In a hand pipette the thumb's push, up to 40 N, travels down from the button through a rod, which passes 8 N of it to the piston and the rest to the lower of the two stops that set its stroke. Measured up from the face of the piston that it pushes, at 1000 µL, the rod passes a Ø3.24 hole at 7.6 to 12.1 mm, a stop sleeve with a Ø3.6 hole whose face is at 28.2, and the volume screw, whose end face (Ø5.6) is at 42.2 and whose Ø3.1 bore guides it up to 63.2; the button's Ø2.54 blind hole grips it from 109.3 to 115.3. Between screw and sleeve it must travel 12.5 mm at this setting, it is fitted from below through the screw, and 20,000 are needed a year.

The two stop faces are 14.0 mm apart and the travel is 12.5, so the shoulder that runs between them is 1.5 mm thick. At Ø6 it covers the screw's whole end face.

The rod is cold headed from Ø3 stainless wire, then tumbled and passivated. The shoulder uses (6 / 3)² × 1.5 = 6 mm of wire, two diameters, short enough to upset without buckling. Turning it from Ø6 bar would cut away most of the metal along 115 mm.

Ø3 runs in the screw's bore with 0.05 mm of play a side. Above the screw, 46 mm stand free; as a column fixed at one end this buckles at π² × 193,000 × 3.98 / (4 × 46²), about 900 N, far above 40 N.

The top 6 mm are reduced to Ø2.6 and knurled to hold in the button's hole. Being thinner, the knurl passes the screw's bore without scoring it.

The part in FreeCAD (millimetres):

```python
"""Plunger rod."""

import FreeCAD as App
import Part
from FreeCAD import Vector

PITCH = 1.25
PER_TURN = 100
LEAST, SETTING, MOST, SPARE = 200, 1000, 1250, 40  # the stops lie SPARE beyond the range, for tolerances and calibration
RISE, FALL = (MOST + SPARE - SETTING) / PER_TURN * PITCH, (SETTING - LEAST + SPARE) / PER_TURN * PITCH
ROD_Z = 121.7
ROD_D, ROD_TOP_Z, ROD_KNURL_D, ROD_KNURL, SHOULDER_D, SHOULDER_H = 3, 237, 2.6, 6, 6, 1.5
HIGH_SHELF_Z = 170.5
NUT_H = 6.5
SPIGOT_H = 3
SCREW_L = FALL + NUT_H + RISE + SPIGOT_H
NUT_TOP_Z = HIGH_SHELF_Z + NUT_H
SHOULDER_Z = NUT_TOP_Z + FALL - SCREW_L


def section(*points):
    """Half section of a round piece, from (radius, height) points."""
    return Part.Face(Part.makePolygon([Vector(r, 0, z) for r, z in points + points[:1]]))


r, end, shoulder, top = ROD_D / 2, ROD_KNURL_D / 2, SHOULDER_Z - ROD_Z, ROD_TOP_Z - ROD_Z
rod = section((0, 0), (r - 0.3, 0), (r, 0.4), (r, shoulder - SHOULDER_H), (SHOULDER_D / 2, shoulder - SHOULDER_H), (SHOULDER_D / 2, shoulder), (r, shoulder),
              (r, top - ROD_KNURL - 0.5), (end, top - ROD_KNURL), (end, top - 0.5), (end - 0.25, top), (0, top)).revolve(Vector(0, 0, 0), Vector(0, 0, 1), 360)

result = rod
Part.show(result)
```
